- A cross pin in the hinge block of a kettle's handle. One place holds the handle to a steel bracket; the other is also the hinge of the spout's cap.
- Two in each kettle, so 200,000 a year, the same for both places.
- Measured from the block's middle plane, each side has: a cap lug from 5.3 to 8.3 mm (hinge only), the bracket's ear from 8.6 to 9.8 mm, and a cheek of brittle moulding from 10.2 to 13 mm.
- All holes are 2.2 mm. The cap must turn freely.
- A spring loads the hinge with up to 55 N; the handle brings 22 N to the other place.
- It goes in from one side, last, and must never come out. The cheeks must not be squeezed.
- Steam, splashes and washing up.

With entry from one side and no need to come out again, a long rivet suits both places. It is 2 mm stainless 304 wire, cut and cold headed, which wastes almost nothing at 200,000 a year.

In 2.2 mm holes the 2 mm shank leaves the cap free to turn. The spring's 55 N is shared by two shear planes of 3.1 mm², so the shear stress is about 9 MPa.

The shank measures 26 mm between its heads, the same as the block over its cheeks. The tail is spun over to that length and stopped there, so the brittle cheeks aren't squeezed. Each head is a low dome, 3 mm across and 0.8 mm high. It overlaps the hole by 0.4 mm all round, and leaves little to catch a cloth.

The model, in FreeCAD:

```python
"""Pin."""

import math

import FreeCAD as App
import Part
from FreeCAD import Vector

PIN_HEAD_D, PIN_HEAD_H = 3, 0.8
PIN_D = 2
BLOCK_W = 26
tail = 0

# A long rivet: its tail is spun to a second head
half, shank = BLOCK_W / 2, PIN_D / 2
head_r = PIN_HEAD_D / 2
top = half + PIN_HEAD_H
dome_r = (head_r**2 + PIN_HEAD_H**2) / (2 * PIN_HEAD_H)
rim_angle = math.degrees(math.asin((dome_r - PIN_HEAD_H) / dome_r))

head = Part.makeSphere(
    dome_r, Vector(0, 0, top - dome_r), Vector(0, 0, 1), rim_angle, 90, 360
)

pin = Part.makeCylinder(shank, BLOCK_W + tail, Vector(0, 0, -half - tail)).fuse(head)
if not tail:
    pin = pin.fuse(head.mirror(Vector(0, 0, 0), Vector(0, 0, 1)))

result = pin.removeSplitter()
Part.show(result)
```
